- Presses three cable bushings against their gaskets on the front of a gas tank.
- Datum: the middle bushing's axis and the outer face of the seat behind the gaskets.
- Bushings at x = -110, 0 and 110 mm. Each has a 92 mm flange whose front face is at 16 mm, then a 70 mm collar up to 32 mm, where an 80 mm cable connector begins.
- The seat has M8 threads at x = ±92, y = ±48 mm.
- Each gasket needs about 2.7 kN, an estimate still to be tested.
- Each bushing carries one phase: 630 A, 50 Hz.
- Room: 416 mm between the side sheets; the wall reaches 125 mm below the row and 130 mm above it.
- Surroundings: cable room with a 50 W heater against condensation; damp whenever the heater has no supply.
- Quantity: 900 a year.

One plate holds all three bushings with four screws. Its 72 mm holes pass the 70 mm collars and leave a 10 mm wide ring of each flange to press on.

Each hole surrounds a single phase, whose 630 A would magnetise and heat a mild steel plate. Stainless steel 304 is practically non-magnetic, and it needs no paint in the damp. The plate is flat, so laser cutting finishes its shape without a tool.

The thickness follows from bending. Three gaskets at 2.7 kN put 4.05 kN on each pair of screws. With the gasket forces taken as point loads, the moment at the middle is 4.05 × 92 - 2.7 × 110 = 76 N·m. Across the middle hole 120 - 72 = 48 mm of width is left, and at 8 mm thick that gives 76,000 / (48 × 8² / 6) = 148 MPa, below the steel's yield of about 205 MPa. The plate's front is then at 24 mm, 8 mm short of the connectors.

The part in CadQuery (millimetres):

```python
"""Bushing clamp. Its back is on z = 0, which lies 16 mm in front of the seat's outer face."""

import cadquery as cq


def grid(us, vs):
    return [(u, v) for u in us for v in vs]


def both(size, about=0):
    return (about - size, about + size)


CABLE_X = (-110, 0, 110)
CONE_C = (46, 56, 90, 70)  # EN 50181 outer cone C: tip, foot, length, collar
CABLE_SEAT = (324, 120)
CLAMP_T = 8
BUSHING_SCREWS = grid(both(92), both(48))


def make_bushing_clamp():
    return (
        cq.Workplane("XY")
        .box(*CABLE_SEAT, CLAMP_T, centered=(True, True, False))
        .edges("|Z")
        .fillet(30)
        .faces(">Z")
        .workplane(origin=(0, 0, CLAMP_T))
        .pushPoints(grid(CABLE_X, [0]))
        .hole(CONE_C[3] + 2)
        .pushPoints(BUSHING_SCREWS)
        .hole(9)
    )


result = make_bushing_clamp()
```
